Where a motor's coils leave the stack they cross in rings, one phase outside the next. Please design the insulation between the middle ring and the outermost one, for a 560 V motor. From the shaft's axis, the middle ring's copper ends at radius 39.45 mm and the outer one's begins at 39.7. Both rings run from 11 to 24 mm beyond the stack's face. Neither ring has a coil between 237° and 244° round the axis. The piece goes in after the outer phase is wound and before the middle one, and the whole is varnished at the end. Temperature: 130 °C. Each motor has one at each end, so 2,000 a year.

The gap is 0.25 mm, so this is one layer of 0.25 mm PET film, cut as a straight strip on a steel-rule die and rolled. A moulded ring of that thickness would gain nothing, and a strip springs into place.

The strip is 19 mm wide against 13 mm of copper. It stands 3 mm proud at both edges, so the way round an edge from one phase to the other is longer than the film is thick by far, even if the coils shift a little before they are varnished.

Rolled up, it covers 359°. The ends nearly meet instead of overlapping, since a double layer wouldn't fit the gap. The 1° opening, about 0.7 mm, is set within the 7° where neither phase has a coil.

The part in build123d (millimetres):

```python
"""Outer barrier. z = 0 is the edge toward the stack, which stands 8 mm beyond the stack's face. The opening is drawn at 0° and is set at 240° in the motor."""

from build123d import *

FILM_T = 0.25
TIER_IN, TIER_T, TIER_FROM, TIER_TO = 28.8, 5.2, 11, 24  # end turns: inner radius, thickness of a tier, start and end beyond the stack
TIER = {phase: TIER_IN + k * (TIER_T + FILM_T) for k, phase in enumerate("WVU")}
OVERHANG = 3  # the barriers stand so far proud of the copper at both edges
BARRIER_W = TIER_TO - TIER_FROM + 2 * OVERHANG
BARRIER_ARC = 359
phase = "V"

with BuildPart() as barrier:
    with BuildSketch(Plane.XZ.rotated((0, 0, 180 - BARRIER_ARC / 2))):
        with Locations((TIER[phase] + TIER_T, 0)):
            Rectangle(FILM_T, BARRIER_W, align=(Align.MIN, Align.MIN))
    revolve(axis=Axis.Z, revolution_arc=BARRIER_ARC)

result = barrier.part
```
